- Stops a flush service door in a sheet steel housing, so that it closes level with the wall and can't be pushed inward.
- Wall and door are both 2 mm steel. Datum: the upright edge of the opening on the lock side, at mid height.
- The door's edge there lies 7 mm inside the opening. Its folded flange is cut away from 95 mm below to 95 mm above mid height.
- A quarter-turn lock works at mid height; keep 50 mm above it clear. Some doors have a switch below it.
- The wall's inner face is free for fixing.
- Load: a door slammed by hand. Indoors, some damp.
- Three doors in each machine: 900 a year.

Wall and door are equally thick, so anything flat on the wall's inner face catches the door exactly when it is flush. No bend, spacer or adjustment is needed.

The stop is a plain plate of 2 mm DC01, 44 x 30 mm with R3 corners, laser cut from the same sheet as the housing and welded on before coating. It sits astride the opening's edge: 22 mm lies on the wall for the weld and 22 mm reaches into the opening. The door's edge stands back 7 mm, so 15 mm of overlap is left to land on.

Centred 75 mm above mid height, it covers 60 to 90 mm. That is above the lock's room and still inside the gap in the door's flange.

The part in build123d (millimetres):

```python
"""Door stop. x = 0 is the opening's edge, with the wall toward +x; y = 0 lies 75 above mid height, y up; z = 0 is the wall's outer face, z outward."""

import math
from build123d import *

SHEET = 2  # wall, door and stop
ADD = Mode.ADD
UP = (0, 0, 1)
RIGHT = (1, 0, 0)
REAR = (0, 1, 0)


def about(middle, size):
    return middle - size / 2, middle + size / 2


def extent(pair):
    return pair[1] - pair[0]


def rect(u, v, r=0):
    return [(u[0], v[0], r), (u[1], v[0], r), (u[1], v[1], r), (u[0], v[1], r)]


def centred(size, r=0, at=(0, 0), less=0):
    return rect(about(at[0], size[0] - 2 * less), about(at[1], size[1] - 2 * less), r)


def outline(points):
    """A face from corners (u, v) or (u, v, radius)."""
    corners, edges = [], []
    for k, point in enumerate(points):
        here, r = Vector(*point[:2]), point[2] if len(point) > 2 else 0
        back, on = ((Vector(*points[j % len(points)][:2]) - here).normalized() for j in (k - 1, k + 1))
        half = math.radians(back.get_angle(on)) / 2
        reach = r / math.tan(half) if r else 0
        corners.append((here + back * reach, here + on * reach))
        if r:
            edges.append(Edge.make_three_point_arc(corners[-1][0], here + (back + on).normalized() * (r / math.sin(half) - r), corners[-1][1]))
    edges += [Edge.make_line(a[1], b[0]) for a, b in zip(corners, corners[1:] + corners[:1]) if (a[1] - b[0]).length > 1e-6]
    return Face(Wire.combine(edges)[0])


def across(axis, at):
    """The sketch plane across an axis (X: y, z; Y: x, z; Z: x, y), and that axis."""
    return {"X": (Plane.YZ.offset(at), RIGHT), "Y": (Plane.XZ.offset(-at), REAR), "Z": (Plane.XY.offset(at), UP)}[axis]


def prism(axis, points, span, mode=ADD):
    plane, along = across(axis, min(span))
    extrude(plane * outline(points), amount=abs(extent(span)), dir=along, mode=mode)


with BuildPart() as stop:
    prism("Z", centred((44, 30), 3), (-2 * SHEET, -SHEET))

result = stop.part
```
